Carries a driven 150 x 55 mm wheel (core 59 wide) under a steering bearing. Datum: axle and wheel mid-plane; x toward the brake, z up.

- Steering bearing on a 6 mm plate: face at z 84, bores 82, six M6 on 96, two 5 mm dowels.
- Wheel bearing 85 x 110 x 13 at x 9; seal ring, bore 91, x 22.5 to 28.
- Three 38 mm gears within x ±9, on 10 mm pins at radius 27.
- Centre bearing 32 x 7 at x 21.
- Closing flange at x -9: pilot 79, three M8 at radius 27.5.
- Gear housing: pilot 66, flange 84 across seated at x 47.5, six M4 on 74.
- Leads: five from the brake side, three from the other, rising on the steering axis; M4 tie post 15.5 mm off it.
- Loads at the floor: 4,000 N up, 1,200 N sideways.
- Dusty floors; 600 a year.

One leg on the brake side lets the wheel slide off the other way. Leg, roof and hub are one sand casting in ductile iron, milled at the seats and painted; 600 a year pays for the pattern.

The leg starts at x 31, which is 1.5 mm from the wheel core, and ends at 58.5. Just above the housing's bore, 80 x 16.5 mm of it carries 4,000 x 39 + 1,200 x 113 = 292 Nm, about 80 MPa.

The roof clears the tread by at least 2.8 mm. A spigot 10 mm high centres plate and bearing.

The hub has 39 mm pockets for the gears. The three posts left between them take the M8 screws.

The brake-side leads climb a ramp in a channel 22 mm wide, with a crest rounded to 10 mm. The others rise through a gap in the roof's far end. Both ways are open from above, so leads can be laid in with their plugs on.

The roof ends at that gap, at x -22, where a square edge can chafe the three leads bending over it. Its top is therefore rounded to 3 mm; the roof is 4.6 mm thick there.

The model, in CadQuery:

```python
"""Bracket."""

import math
import cadquery as cq

WHEEL_D = 150
DECK = 84  # above the axle
EDGE = 0.5  # chamfer on edges and lead-ins
DOWEL_PRESS = 0.02
THREADS = {2: (0.4, 2.4, 3.8, 1.5), 3: (0.5, 3.4, 5.5, 2.5), 4: (0.7, 4.5, 7, 3), 5: (0.8, 5.5, 8.5, 4), 6: (1, 6.6, 10, 5), 8: (1.25, 9, 13, 6)}
DRILL_POINT, SPARE_PITCHES = 140, 3
B6817 = (85, 110, 13)
B6804 = (20, 32, 7)
BORE_CLIPS = {24: (25.2, 1.2, 1.3), 32: (33, 1.5, 1.6)}
HUB_GAP = 9  # half the room between the wheel bearings
HUB_SHOULDER_D = 91
SEAT_END = HUB_GAP + B6817[2]
HUB_SEAT_D = B6817[0] - 0.03
LAND_END = 28
SHIELD_D = 106
M2 = 1
SUN2_Z = 18
STAR_Z = 36
STAR_R, STAR_ANGLES = M2 * (SUN2_Z + STAR_Z) / 2, (90, 210, 330)
STAR_NEEDLE = (10, 14, 15)
STAR_PIN_L = 40
CARRIER_BEARING = 21
LEG_IN, LEG_STEP, LEG_OUT = 31, 47.5, 58.5
LEG_R, LEG_TOP_HALF, LEG_FACE_HALF, LEG_DRAFT, LEG_FILLET = 43.4, 45.5, 39, 4, 3
HEAD_HALF, HEAD_UNDER, HEAD_CORNER, HEAD_END, HEAD_END_HALF = 51.5, 59.5, -29, -48, 32
ARCH_R, ARCH_DRAFT, ARCH_FILLET, ROOF, DRAFT = 78.8, 5, 2.5, 77.3, 1.2
CHANNEL_HALF, CHANNEL_SILL, CHANNEL_FLOOR, CHANNEL_FOOT, CHANNEL_CREST, CREST_R, BRIDGE_END, BRIDGE_R = 11, 60, 83, 52, 33, 10, -22, 3
POCKET_IN, POCKET_OUT, POCKET_TOP, POCKET_LOW_IN, POCKET_LOW_OUT, POCKET_DEPTH, POCKET_R = 15, 36, 79.5, 50, 39, 8, 3.5
SPIGOT_D, SPIGOT_H, SPIGOT_PLAY, SPIGOT_WALL, SPIGOT_POCKET_DEPTH, SPIGOT_POCKET_R = 82, 10, 0.08, 4, 7, 3.5
POST_D, STAR_POCKET_D, WEB_END, WEB_BORE = 84, 39, 30, 28.5
HUB_PILOT_D = 79
HUB_PILOT_H = 3
HUB_PILOT_PLAY = 0.06
POST_SCREW_R = 27.5
POST_ANGLES = (30, 150, 270)
DECK_DOWEL_D = 5
DECK_DOWEL_IN = 7
DECK_DOWEL_ANGLES = (-45, 45)
HOUSING_D = 84
HOUSING_PILOT_D = 66
COVER_PCD = 74
COVER_SCREWS = 6
INNER_PCD = 96
INNER_ANGLES = [22.5 + 45 * k for k in range(8)]
PLATE_SCREW_ANGLES = [a for a in INNER_ANGLES if abs(a - 180) < 45]  # these two end in the base plate
DECK_SCREW_ANGLES = [a for a in INNER_ANGLES if a not in PLATE_SCREW_ANGLES]
ANCHOR_AT = (0, -15.5)
ANCHOR_THREAD = 8.5
ANCHOR_BOSS_D = 14


def polar(r, angle):
    return r * math.cos(math.radians(angle)), r * math.sin(math.radians(angle))


def slope(angle):
    return math.tan(math.radians(angle))


def round_places(r, angles, z=0):
    return [(*polar(r, a), z) for a in angles]


def corners(rows):
    """(diameter, z[, chamfer]) rows as (radius, z) points, with the chamfers cut."""
    points, out = [cq.Vector(d / 2, z) for d, z, *_ in rows], []
    for k, (p, row) in enumerate(zip(points, rows)):
        out += [p + (q - p).normalized() * row[2] for q in (points[k - 1], points[(k + 1) % len(rows)])] if len(row) > 2 else [p]
    return [(p.x, p.y) for p in out]


def turned(rows, angle=360):
    """A half section turned about the Z axis."""
    return cq.Workplane("XZ").polyline(corners(rows)).close().revolve(angle, (0, 0, 0), (0, 1, 0))


def loft(sections, ruled=False):
    return cq.Workplane(obj=cq.Solid.makeLoft(sections, ruled))


def point_length(d):
    return d / 2 / math.tan(math.radians(DRILL_POINT / 2))


def tap_drill(d):
    return round(d - THREADS[d][0] + 0.001, 1)


def drilled_depth(d, thread, spare):
    return thread + spare * THREADS[d][0]


def tapped(d, thread, blind=True, spare=SPARE_PITCHES):
    """A tapped hole from z = 0 down, with a chamfered mouth; a blind one is drilled some spare pitches deeper."""
    core, deep = tap_drill(d), drilled_depth(d, thread, spare)
    end = [(core, -thread), (core, -deep), (0, -deep - point_length(core))] if blind else [(0, -thread)]
    return turned([(0, 0), (d + 0.4, 0), (d, -0.2), (d, -thread), *end])


def reamed(d, depth, blind=True):
    """A reamed hole from z = 0 down, with a lead-in."""
    end = [(d - 0.2, -depth), (d - 0.2, -depth - 1), (0, -depth - 1 - point_length(d - 0.2))] if blind else [(0, -depth)]
    return turned([(0, 0), (d + 0.6, 0), (d, -0.3), (d, -depth), *end])


def faces_at(part, z):
    """The flat faces that lie square to the Z axis, so far along it."""
    return part.faces("|Z").filter(lambda f: abs(f.Center().z - z) < 0.01)


def upward(hole):
    """A hole that is drilled from the low end of a piece."""
    return hole.rotate((0, 0, 0), (1, 0, 0), 180)


def at_places(hole, places):
    return cq.Workplane("XY").pushPoints(places).eachpoint(lambda loc: hole.val().moved(loc))


def leg_section(x, top):
    """Round below the axle, widening a little toward the head."""
    less = (x - LEG_IN) * slope(LEG_DRAFT)
    lean = math.degrees(math.atan2(LEG_TOP_HALF - LEG_R, HEAD_UNDER))
    y, z = polar(LEG_R - less, -lean)
    wide = y + (top - z) * slope(lean)
    return (
        cq.Workplane("YZ", origin=(x, 0, 0))
        .moveTo(-y, z)
        .threePointArc((0, less - LEG_R), (y, z))
        .lineTo(wide, top)
        .lineTo(-wide, top)
        .close()
        .val()
    )


def ledge_section(side, x):
    """The blend between the leg's side and the head's underside."""
    y, z = LEG_TOP_HALF - (x - LEG_IN) * slope(LEG_DRAFT) - 0.15, HEAD_UNDER + (x - LEG_IN) * slope(DRAFT) + 0.05
    inner = LEG_FILLET * (1 - math.sqrt(0.5))
    return (
        cq.Workplane("YZ", origin=(x, 0, 0))
        .polyline([(side * (y + a), z + b) for a, b in ((LEG_FILLET, 0), (LEG_FILLET, 1), (-1, 1), (-1, -LEG_FILLET), (0, -LEG_FILLET))])
        .threePointArc((side * (y + inner), z - inner), (side * (y + LEG_FILLET), z))
        .close()
        .val()
    )


def leg_pockets():
    """The two lightening pockets in the leg's outer face"""
    points = [(POCKET_IN, POCKET_LOW_IN), (POCKET_OUT, POCKET_LOW_OUT), (POCKET_OUT, POCKET_TOP), (POCKET_IN, POCKET_TOP)]
    section = cq.Sketch().polygon([*points, points[0]]).vertices().fillet(POCKET_R)
    return (
        cq.Workplane(cq.Plane(origin=(LEG_OUT, 0, 0), xDir=(0, -1, 0), normal=(-1, 0, 0)))
        .placeSketch(section)
        .extrude(POCKET_DEPTH, taper=3)
        .mirror("XZ", union=True)
    )


def channel_section(x, floor, start, top):
    half = CHANNEL_HALF + abs(x - start) * slope(DRAFT)
    return cq.Workplane("YZ", origin=(x, 0, 0)).polyline([(-half, floor), (half, floor), (half, top), (-half, top)]).close().val()


def cable_ways(top):
    """The ramp that leads the cables up from the leg's face, and the gap between the prongs at the end away from the brake."""
    ramp = loft([channel_section(CHANNEL_CREST, CHANNEL_FLOOR, CHANNEL_CREST, top), channel_section(CHANNEL_FOOT, CHANNEL_SILL + 0.5, CHANNEL_CREST, top),
                 channel_section(LEG_OUT + 1, CHANNEL_SILL, CHANNEL_CREST, top)], ruled=True)
    return ramp.union(loft([channel_section(x, HEAD_UNDER, BRIDGE_END, top) for x in (BRIDGE_END, HEAD_END - 1)]))


RAMP_ANGLE = math.degrees(math.atan2(CHANNEL_FLOOR - CHANNEL_SILL - 0.5, CHANNEL_FOOT - CHANNEL_CREST))
CREST_CENTRE = cq.Vector(CHANNEL_CREST - CREST_R * slope(RAMP_ANGLE / 2), CHANNEL_FLOOR - CREST_R)


def crest_round():
    """What is taken off the ramp's crest, so that the cables pass a round"""
    arc = [CREST_CENTRE + cq.Vector(*polar(CREST_R, 90 - a)) for a in (0, RAMP_ANGLE / 2, RAMP_ANGLE)]
    return (
        cq.Workplane("XZ")
        .polyline([arc[2], arc[2] + cq.Vector(CREST_R / 2, CREST_R / 2), arc[0] + cq.Vector(0, CREST_R / 2), arc[0]])
        .threePointArc(arc[1], arc[2])
        .close()
        .extrude(CHANNEL_HALF, both=True)
    )


def bridge_round():
    """What is taken off the roof's end at the gap, so that the cables there pass a round too"""
    centre = cq.Vector(BRIDGE_END + BRIDGE_R, CHANNEL_FLOOR - BRIDGE_R)
    arc = [centre + cq.Vector(*polar(BRIDGE_R, a)) for a in (90, 135, 180)]
    return (
        cq.Workplane("XZ")
        .polyline([arc[2], centre + cq.Vector(-2 * BRIDGE_R, 2 * BRIDGE_R), arc[0]])
        .threePointArc(arc[1], arc[2])
        .close()
        .extrude(CHANNEL_HALF, both=True)
    )


def head_outline():
    corner_half = HEAD_HALF - (LEG_IN - HEAD_CORNER) * slope(DRAFT)
    plan = [(LEG_OUT, LEG_FACE_HALF), (LEG_IN, HEAD_HALF), (HEAD_CORNER, corner_half), (HEAD_END, HEAD_END_HALF)]
    return cq.Workplane("XY").polyline([*plan, *[(x, -y) for x, y in plan[::-1]]]).close()


def bracket_casting(top):
    """Leg, head and dust shield as they leave the sand, up to height top. The mould parts at the leg's inner face."""
    reach = LEG_IN - HEAD_END + 1
    start = LEG_IN - reach
    # the room for the wheel
    above_roof = (
        cq.Workplane("XZ")
        .polyline([(start - 1, ROOF + (reach + 1) * slope(DRAFT)), (LEG_IN + 1, ROOF - slope(DRAFT)), (LEG_IN + 1, WHEEL_D), (start - 1, WHEEL_D)])
        .close()
        .extrude(WHEEL_D, both=True)
    )
    arch = (
        cq.Workplane("XZ")
        .polyline([(start, 0), (start, -ARCH_R - reach * slope(ARCH_DRAFT)), (LEG_IN, -ARCH_R), (LEG_IN, 0)])
        .close()
        .revolve(360, (0, 0, 0), (1, 0, 0))
        .cut(above_roof)
        .faces(">X")
        .edges()
        .fillet(ARCH_FILLET)
    )
    # the leg's blend into the shield
    shield = (
        cq.Workplane(cq.Plane(origin=(LAND_END, 0, 0), xDir=(0, 0, -1), normal=(1, 0, 0)))
        .circle(SHIELD_D / 2)
        .extrude(LEG_IN - LAND_END + LEG_FILLET)
    )
    foot = (
        loft([leg_section(x, HEAD_UNDER) for x in (LEG_IN, LEG_STEP)])
        .union(
            cq.Workplane("XY", origin=(LAND_END, 0, HEAD_UNDER - WHEEL_D))
            .box(LEG_IN - LAND_END, WHEEL_D, WHEEL_D, centered=(False, True, False))
        )
        .edges(cq.selectors.BoxSelector((LEG_IN - 0.01, -HEAD_HALF, -HEAD_HALF), (LEG_IN + 0.01, HEAD_HALF, HEAD_UNDER - 1)))
        .fillet(LEG_FILLET)
        .intersect(shield)
    )
    head = (
        cq.Workplane("XZ")
        .polyline([(HEAD_END, HEAD_UNDER), (LEG_IN, HEAD_UNDER), (LEG_OUT, HEAD_UNDER + (LEG_OUT - LEG_IN) * slope(DRAFT)), (LEG_OUT, top), (HEAD_END, top)])
        .close()
        .extrude(HEAD_HALF + 1, both=True)
    )
    casting = loft([leg_section(x, top) for x in (LEG_IN, LEG_OUT)]).union(head)
    for side in (1, -1):
        casting = casting.union(loft([ledge_section(side, x) for x in (LEG_IN, LEG_OUT)]))
    casting = (
        casting.intersect(head_outline().extrude(WHEEL_D, both=True))
        .cut(arch)
        .union(foot)
        .cut(leg_pockets())
    )
    casting = casting.faces("|X").filter(lambda f: abs(f.Center().x - LEG_OUT + POCKET_DEPTH) < 0.01).edges().fillet(2)
    casting = casting.newObject([e for w in casting.faces(">X").val().innerWires() for e in w.Edges()]).fillet(1)
    return casting.cut(cable_ways(top + 1))


CARRIER_SEAT_END = CARRIER_BEARING + B6804[2]
RIM_END, POST_END_D = HUB_PILOT_H - HUB_GAP, HUB_PILOT_D - HUB_PILOT_PLAY
POST_STEP = RIM_END + 0.5
HORN_BORE, SEAT_RIM_D = HOUSING_D + 0.4, 2 * (LEG_R - (LEG_STEP - LEG_IN) * slope(LEG_DRAFT))
HUB = [(0, LAND_END), (HUB_SHOULDER_D, LAND_END), (HUB_SHOULDER_D, SEAT_END, EDGE), (HUB_SEAT_D, SEAT_END), (HUB_SEAT_D, HUB_GAP + EDGE), (POST_D, HUB_GAP),
       (POST_D, POST_STEP, EDGE), (POST_END_D, POST_STEP), (POST_END_D, -HUB_GAP, EDGE), (0, -HUB_GAP)]
HUB_BORE = [(0, -HUB_GAP), (B6804[1], -HUB_GAP), (B6804[1], CARRIER_BEARING - BORE_CLIPS[32][2]), (BORE_CLIPS[32][0], CARRIER_BEARING - BORE_CLIPS[32][2]),
            (BORE_CLIPS[32][0], CARRIER_BEARING), (B6804[1], CARRIER_BEARING), (B6804[1], CARRIER_SEAT_END), (WEB_BORE, CARRIER_SEAT_END), (WEB_BORE, WEB_END),
            (HOUSING_PILOT_D, WEB_END), (HOUSING_PILOT_D, LEG_STEP - 0.8), (HOUSING_PILOT_D + 1.6, LEG_STEP), (HORN_BORE, LEG_STEP), (HORN_BORE, LEG_OUT - EDGE), (HORN_BORE + 2 * EDGE, LEG_OUT), (0, LEG_OUT)]
COVER_ANGLES = [k * 360 / COVER_SCREWS for k in range(COVER_SCREWS)]
HORN_LOW, POST_THREAD, COVER_THREAD, DECK_THREAD = 7, 14, 9.5, 12
STAR_ROOM_D, STAR_MOUTH_W = 38, 34  # between the posts, whose horns end blunt
TIP_RELIEF_W, TIP_RELIEF_DEPTH = 7, 1.5  # in the prongs, under the two bearing screws that end in the plate


def star_room():
    """Three pockets for the star gears, open to the rim and to the middle"""
    return (
        cq.Workplane("XY")
        .circle(STAR_ROOM_D / 2)
        .extrude(HUB_GAP, both=True)
        .pushPoints(round_places(STAR_R, STAR_ANGLES))
        .circle(STAR_POCKET_D / 2)
        .extrude(HUB_GAP, both=True)
        .polarArray(STAR_R + STAR_POCKET_D / 4, STAR_ANGLES[0], 360, len(STAR_ANGLES))
        .rect(STAR_POCKET_D / 2, STAR_MOUTH_W)
        .extrude(HUB_GAP, both=True)
    )


def spigot_pockets():
    """Four lightening pockets in the spigot"""
    floor = DECK + SPIGOT_H - SPIGOT_POCKET_DEPTH
    plane = cq.Workplane("XY", origin=(0, 0, floor))
    boss = cq.Workplane(cq.Plane(origin=(*ANCHOR_AT, floor), xDir=(0, 1, 0), normal=(0, 0, 1))).circle(ANCHOR_BOSS_D / 2).extrude(SPIGOT_POCKET_DEPTH)
    return (
        cq.Workplane("XY", origin=(0, 0, floor))
        .circle(SPIGOT_D / 2 - SPIGOT_WALL)
        .extrude(SPIGOT_POCKET_DEPTH)
        .cut(plane.box(SPIGOT_D, 2 * (CHANNEL_HALF + SPIGOT_WALL), SPIGOT_POCKET_DEPTH, centered=(True, True, False)))
        .cut(plane.box(SPIGOT_WALL, SPIGOT_D, SPIGOT_POCKET_DEPTH, centered=(True, True, False)))
        .cut(boss)
        .edges("|Z")
        .fillet(SPIGOT_POCKET_R)
    )


hub = turned(HUB)
seat_rim = turned([(SEAT_RIM_D - 2 * EDGE, LEG_STEP), (SEAT_RIM_D + 2 * EDGE, LEG_STEP - 2 * EDGE), (SEAT_RIM_D + 2 * EDGE, LEG_STEP)], 180)
bores = (
    turned(HUB_BORE)
    .union(star_room())
    .union(at_places(upward(reamed(STAR_NEEDLE[0] - DOWEL_PRESS, STAR_PIN_L / 2 - HUB_GAP)), round_places(STAR_R, STAR_ANGLES, HUB_GAP)))
    .union(at_places(upward(tapped(8, POST_THREAD)), round_places(POST_SCREW_R, POST_ANGLES, -HUB_GAP)))
    .union(at_places(tapped(4, COVER_THREAD), round_places(COVER_PCD / 2, COVER_ANGLES, LEG_STEP)))
    .union(seat_rim.rotate((0, 0, 0), (0, 0, 1), 180))  # breaks the seat's lower rim
)
spigot = (
    cq.Workplane("XY", origin=(0, 0, DECK))
    .circle((SPIGOT_D - SPIGOT_PLAY) / 2)
    .extrude(SPIGOT_H)
    .cut(spigot_pockets())
    .cut(cable_ways(DECK + SPIGOT_H + 1))
)

bracket = bracket_casting(DECK)
bracket = faces_at(bracket, DECK).edges().filter(lambda e: abs(e.Center().y) > CHANNEL_HALF + 1).chamfer(EDGE)
bracket = (
    bracket.union(spigot)
    .cut(cq.Workplane("XY", origin=(0, 0, CHANNEL_FLOOR)).box(SPIGOT_D, 2 * CHANNEL_HALF, SPIGOT_D, centered=(True, True, False)))
    .cut(crest_round())
    .cut(bridge_round())
)
bracket = faces_at(bracket, DECK + SPIGOT_H).edges().chamfer(EDGE)
bracket = bracket.cut(tapped(4, ANCHOR_THREAD).translate((*ANCHOR_AT, DECK + SPIGOT_H)))
# the horns end at 45 degrees, with a land
bracket = bracket.cut(
    cq.Workplane("XZ")
    .polyline([(LEG_STEP, HORN_LOW), (LEG_STEP, -WHEEL_D), (WHEEL_D, -WHEEL_D), (WHEEL_D, HORN_LOW + WHEEL_D - LEG_STEP)])
    .close()
    .extrude(WHEEL_D, both=True)
)
axle = cq.Location(cq.Plane.named("YZ"))
bracket = bracket.union(cq.Workplane(obj=hub.val().moved(axle))).cut(cq.Workplane(obj=bores.val().moved(axle)))
for x, y, z in round_places(INNER_PCD / 2, DECK_SCREW_ANGLES, DECK):
    screw = tapped(6, DECK_THREAD) if x > LEG_IN else tapped(6, DECK - HEAD_UNDER, blind=False)
    bracket = bracket.cut(screw.translate((x, y, z)))
bracket = bracket.cut(
    cq.Workplane("XY", origin=(0, 0, DECK))
    .pushPoints([(x - TIP_RELIEF_W / 2, y) for x, y, _ in round_places(INNER_PCD / 2, PLATE_SCREW_ANGLES)])
    .slot2D(2 * TIP_RELIEF_W, TIP_RELIEF_W)
    .extrude(-TIP_RELIEF_DEPTH)
)
bracket = bracket.cut(at_places(reamed(DECK_DOWEL_D - DOWEL_PRESS, DECK_DOWEL_IN), round_places(INNER_PCD / 2, DECK_DOWEL_ANGLES, DECK)))

result = bracket
```
